Five toothed belts in a plate conveyor run on fixed shafts, so each needs something to take up its slack. Use one design for all five, 750 a year.

It mounts on a flat aluminium face with an M4 thread in 8 mm of metal. Measure from that thread's axis and from the face. The smooth back of the belt's lower run passes 7.8 mm above the axis. The belt is 10 mm wide. On four belts it lies 0.75 to 10.75 mm off the face, on the fifth 4 to 14 mm. The fifth belt is short: the axes of its two pulleys stand 20 mm to either side of the thread's axis and 21 mm above it, and the belt's back runs round them at a radius of 13.2 mm.

The run must be lifted by at least 3 mm and the setting must hold. The belt slides over the part at about 100 mm/s, dry, beside open sample plates, so no grease. A technician sets it with one key.

A sprung roller would need an arm, a pivot and a bearing for every belt. A disc with its hole off centre does the job with one screw: turn it until the belt is tight, then clamp it.

I saw it from 25 mm acetal rod, on which the belt's back slides without grease, and drill it in a jig. The 4.5 mm hole lies 4.5 mm from the centre. The disc's top then stands between 8 and 17 mm above the screw. That is 0.2 mm into the belt's path at its lowest and 9.2 mm at its highest, well over the 3 mm asked. On the fifth belt the disc meets the belt on a pulley at 5.2 mm and turns no further, which is still enough.

Length is 14 mm, because the fifth belt's outer edge lies that far from the face. The other four use the same piece with 3 mm to spare. An M4 × 20 screw leaves 6 mm in the thread.

CAD program (build123d, mm):

```python
"""Belt tensioner. The origin is the disc's centre, on the end that lies against the aluminium face; the screw's axis is at y = 4.5."""

from functools import cache
from build123d import *

UP = (0, 0, 1)
CLEAR = {3: 3.4, 4: 4.5, 5: 5.5, 6: 6.6, 8: 9}
TENSIONER_D = 25
TENSIONER_L = 14
TENSIONER_THROW = 4.5


def facing(point, way, x_dir=None):
    """A place whose z points along way."""
    return Location(Plane(origin=point, x_dir=x_dir, z_dir=way))


def boss(points, way, d, height):
    with Locations(*[facing(p, way) for p in points]):
        Cylinder(d / 2, height, align=(Align.CENTER, Align.CENTER, Align.MIN))


def holes(points, way, d, depth, mouth=0):
    """Holes in the face that looks along way; mouth is the diameter of a 90 degree countersink or lead-in."""
    with Locations(*[facing(p, way) for p in points]):
        Cylinder(d / 2, depth, align=(Align.CENTER, Align.CENTER, Align.MAX), mode=Mode.SUBTRACT)
        if mouth:
            Cone(d / 2, mouth / 2, (mouth - d) / 2, align=(Align.CENTER, Align.CENTER, Align.MAX), mode=Mode.SUBTRACT)


@cache
def make_belt_tensioner():  # turned about its screw, it lifts a belt's lower run by up to 9
    with BuildPart() as tensioner:
        boss([(0, 0, 0)], UP, TENSIONER_D, TENSIONER_L)
        holes([(0, TENSIONER_THROW, TENSIONER_L)], UP, CLEAR[4], TENSIONER_L)
    return tensioner.part


result = make_belt_tensioner()
```
